Along the left side of a robot's upper arm, the cable loom and its plugs lie on the casting's flat face and rise up to 20 mm from it. They need a cover that a technician can take off with one key. From the elbow axis the face has a round end of 54 mm radius, bows out to 85 mm behind the axis further down and ends 188 mm below; M3 threads lie 30 mm behind and 174 below, 56 behind and 68 below, and 12 behind and 64 below. The cover must stay inside the face's outline, because the arm swings past its neighbours, and may rise 40 mm; it is for a classroom, 1,500 a year.

Nothing under this cover turns fast, but the loom shifts as the elbow moves and mustn't rub. A depth of 28 mm less a 2.5 mm wall leaves 25.5 mm inside, about 5 mm over the highest wires.

The rim follows the casting's outline exactly, and from there the shell only draws inward. It has 3° of draft and a large roll-over into the flat top, so it never reaches past the face as the arm swings. The top is shifted slightly against the rim.

It is moulded in white PC-ABS, which needs no paint. Each of the three screws stands in a moulded well, 6.6 mm wide with a 2.5 mm floor on the casting. The heads are out of the way, and tightening them doesn't pull the dome in. The bowed outline has a left and a right hand, so this side needs its own cavity.

The model, in FreeCAD:

```python
"""Left arm cover. It stands on its rim at z = 0, with the elbow axis at x = 0, y = 260; X points to the rear and Y up the arm.
The outline and screws are listed with X forward, and the finished shell is mirrored."""

import math
import FreeCAD as App
import Part
from FreeCAD import Vector

ARM_LENGTH = 260
CLEARANCE = {3: 3.4, 4: 4.5, 5: 5.5}
DRAFT = 1.5
SLOPE = math.tan(math.radians(DRAFT))
COVER_ROUND = 17
COVER_WALL = 2.5
COVER_DRAFT = 3
WELL, WELL_WALL, WELL_FLOOR = 6.6, 1.6, 2.5
ARM_SIDE = [(0, ARM_LENGTH, 54), (5, 152, 90), (-28, 113, 41.5), (509, 34, -500)]
ARM_COVER_SCREWS = [(-30, 86), (-56, 192), (-12, 196)]
ARM_COVER_DEPTH, ARM_COVER_LEAN = 28, [(-4, -3), (0, 0), (-4, 2), (-4, 0)]


def outline(circles, inset=0.0, height=0.0):
    """The wire of arcs and tangents that run anticlockwise round the circles."""
    normals = [math.atan2(b[1] - a[1], b[0] - a[0]) - math.acos((a[2] - b[2]) / math.dist(a[:2], b[:2])) for a, b in zip(circles, circles[1:] + circles[:1])]

    def on(circle, angle):
        return Vector(circle[0] + (circle[2] - inset) * math.cos(angle), circle[1] + (circle[2] - inset) * math.sin(angle), height)

    edges = []
    for k, circle in enumerate(circles):
        start, end = normals[k - 1], normals[k]
        sweep = (end - start) % math.tau - (math.tau if circle[2] < 0 else 0)
        edges.append(Part.Arc(on(circle, start), on(circle, start + sweep / 2), on(circle, end)).toShape())
        edges.append(Part.LineSegment(on(circle, end), on(circles[(k + 1) % len(circles)], end)).toShape())
    return Part.Wire(edges)


def boss(at, diameter, length, slope=SLOPE):
    """A round boss that narrows by its draft along the way up."""
    if not slope:
        return Part.makeCylinder(diameter / 2, length, Vector(*at))
    return Part.makeCone(diameter / 2, diameter / 2 - slope * length, length, Vector(*at))


def dome(circles, depth, rounding, wall, lean):
    """A cover's skin on z = 0, or with a wall the room under it: drafted flanks that roll over into a flat top. lean: how far each circle moves on its way up."""
    wires = []
    for degrees in (0, 14, 30, 46, 62, 76, 88):
        turn = math.radians(degrees)
        height = (depth - wall) * (math.sin(turn) / math.sin(math.radians(88))) ** 0.8
        inset = wall + (rounding - wall) * (1 - math.cos(turn) ** 0.8) + height * math.tan(math.radians(COVER_DRAFT))
        share = (height / (depth - wall)) ** 2
        moved = [(x + dx * share, y + dy * share, r) for (x, y, r), (dx, dy) in zip(circles, lean)]
        wires.append(outline(moved, inset, height))
    return Part.makeLoft(wires, True, False, False, 8)


def cover_forms(circles, depth, rounding, wall, screws, lean):
    skin = dome(circles, depth, rounding, 0, lean)
    for x, y in screws:
        skin = skin.cut(boss((x, y, WELL_FLOOR), WELL, depth, -SLOPE / 2))
        skin = skin.cut(boss((x, y, 0), CLEARANCE[3], WELL_FLOOR, 0))
    room = dome(circles, depth, rounding, wall, lean)
    for x, y in screws:
        room = room.cut(boss((x, y, 0), WELL + 2 * WELL_WALL, depth, -SLOPE / 2))
    return skin, room


def make_left_arm_cover():
    skin, room = cover_forms(ARM_SIDE, ARM_COVER_DEPTH, COVER_ROUND, COVER_WALL, ARM_COVER_SCREWS, ARM_COVER_LEAN)
    return skin.cut(room).mirror(Vector(0, 0, 0), Vector(1, 0, 0))


result = make_left_arm_cover()
Part.show(result)
```
